Inside a racing quadcopter a 29 mm square video recorder, 7 g, has to sit above the flight controller, but their screw patterns differ. The controller's column has M3 screws on a 30.5 mm square with spacers 6 mm across under this part; the recorder has M2 holes on a 20 mm square about the same centre and stands on spacers 3 mm high. From the controller, 5 mm below, two battery leads of 4.5 mm rise at 15.2 mm from the centre on one side and must get past. A hard landing makes the recorder press with about 6 N. One per craft, 500 a year, and every gram counts.

It is an adapter between two hole patterns, so a flat plate will do. Each corner passes 6 / 4 = 1.5 N over the 7.4 mm from the M2 to the M3 hole, or 11 N mm, which is little for 1 mm glass-epoxy. The laminate is light, doesn't conduct next to the boards, and is simply drilled and routed.

The four corners reach out to 18.5 mm and surround the 3.2 mm holes and their spacers. Between them the sides draw in to 12.8 mm from the centre. The leads' inner edge lies at 15.2 - 2.25 = 12.95 mm, so the plate itself doesn't bend them. The recorder above it reaches 29 / 2 = 14.5 mm, so they must lean out by at least 14.5 - 12.95 = 1.55 mm in the 5 + 1 + 3 = 9 mm between the controller and the recorder. All four sides are alike, so the plate can go in any way round. A 14 mm square window takes out the middle, which carries nothing, and leaves a frame 5.8 mm wide at the waists.

The model, in FreeCAD:

```python
"""Recorder carrier."""

import math
import FreeCAD as App
import Part
from FreeCAD import Vector

SIDES = (-1, 1)
M2_CLEAR, M3_CLEAR = 2.2, 3.2
STACK_PITCH = 30.5
CARRIER_T = 1
CARRIER_HALF = 18.5
CARRIER_WAIST = 12.8
CARRIER_WINDOW = 14
RECORDER_PITCH = 20


def polar(radius, angle):
    return radius * math.cos(math.radians(angle)), radius * math.sin(math.radians(angle))


def turned(x, y, angle):
    c, s = polar(1, angle)
    return x * c - y * s, x * s + y * c


def square(pitch):
    return [(a * pitch / 2, b * pitch / 2) for a in SIDES for b in SIDES]


def outline(corners):
    """A polygon through (x, y, corner radius)."""
    points = [Vector(x, y, 0) for x, y, _ in corners]
    arcs = []
    for i, (x, y, radius) in enumerate(corners):
        corner = points[i]
        back = (points[i - 1] - corner).normalize()
        ahead = (points[(i + 1) % len(points)] - corner).normalize()
        half = back.getAngle(ahead) / 2
        inward = (back + ahead).normalize()
        reach = radius / math.tan(half)
        middle = corner + inward * (radius / math.sin(half) - radius)
        arcs.append((corner + back * reach, middle, corner + ahead * reach))
    edges = []
    for i, arc in enumerate(arcs):
        edges.append(Part.LineSegment(arcs[i - 1][2], arc[0]).toShape())
        edges.append(Part.Arc(*arc).toShape())
    return Part.Face(Part.Wire(edges))


quarter = [(CARRIER_WAIST, -8, 2), (CARRIER_WAIST, 8, 2), (CARRIER_HALF, 12.5, 3), (CARRIER_HALF, CARRIER_HALF, 3), (12.5, CARRIER_HALF, 3)]
up = Vector(0, 0, CARRIER_T)
carrier = outline([(*turned(x, y, 90 * k), r) for k in range(4) for x, y, r in quarter]).extrude(up)

window = outline([(*turned(CARRIER_WINDOW / 2, CARRIER_WINDOW / 2, 90 * k), 3) for k in range(4)]).extrude(up)
holes = [Part.makeCylinder(M3_CLEAR / 2, CARRIER_T, Vector(x, y, 0)) for x, y in square(STACK_PITCH)]
holes += [Part.makeCylinder(M2_CLEAR / 2, CARRIER_T, Vector(x, y, 0)) for x, y in square(RECORDER_PITCH)]
carrier = carrier.cut([window] + holes)

result = carrier
Part.show(result)
```
